A robot's wheel overhangs its gearbox on this shaft. From the shaft's inner end, a plastic carrier is moulded round the first 1.3 mm, a plain bronze bush of 3.0 mm bore supports it from 1.4 to 6.4 mm, and the wheel's hub covers it from 7.3 to 13.7 mm, where the tip stops on the hub's floor. The gears' end play lets the shaft slide 0.4 mm inward and 0.1 mm outward from this place. The hub takes the usual 3 mm D shaft, 2.5 mm over the flat, and relies on that size within 0.02 mm. The wheel's mid-plane lies at 12.8 mm. Expect 35 N mm of torque, 520 rpm, and 25 N across the shaft when someone leans on the robot, in ordinary indoor air. Quantity: 20,000 a year.

Bending governs. The flat begins 7.0 mm from the inner end, 5.8 mm short of the wheel's mid-plane, so 25 N makes 145 N mm there. The D section resists with about 2.0 mm³, which gives 73 MPa, well within stainless 303. That steel also turns freely and needs no plating.

The diameter is 2.98 mm, for 0.02 mm of running clearance in the bush, and the journal is ground. The flat is 6.7 mm long: it covers the whole hub, and starts 0.3 mm before it and 0.6 mm outside the bush. When the shaft slides 0.4 mm inward, the flat stays 0.2 mm clear of the bush; a 7 mm flat would enter it by 0.1 mm, and its edge would rub on the bronze. The flat is milled to 2.5 mm within 0.02 mm, since it sets how tightly the wheel grips.

The total length is 13.7 mm. The inner end is knurled for the moulded carrier, and the outer end has a 0.3 mm chamfer to lead the wheel on.

The part in OpenSCAD (millimetres):

```openscad
// Output shaft. The end at z = 0 is knurled where the carrier is moulded over it.

$fn = 96;

// 3 mm D shaft; its flat stays out of the bush
shaft_d = 2.98;
shaft_l = 13.7;
shaft_flat = 2.5;
shaft_flat_l = 6.7;
shaft_chamfer = 0.3;

eps = 0.01;

module shaft() {
    r = shaft_d / 2;
    difference() {
        rotate_extrude()
            polygon([
                [0, 0],
                [r, 0],
                [r, shaft_l - shaft_chamfer],
                [r - shaft_chamfer, shaft_l],
                [0, shaft_l]
            ]);
        translate([-shaft_d / 2, shaft_flat - shaft_d / 2, shaft_l - shaft_flat_l])
            cube([shaft_d, shaft_d, shaft_flat_l + eps]);
    }
}

shaft();
```
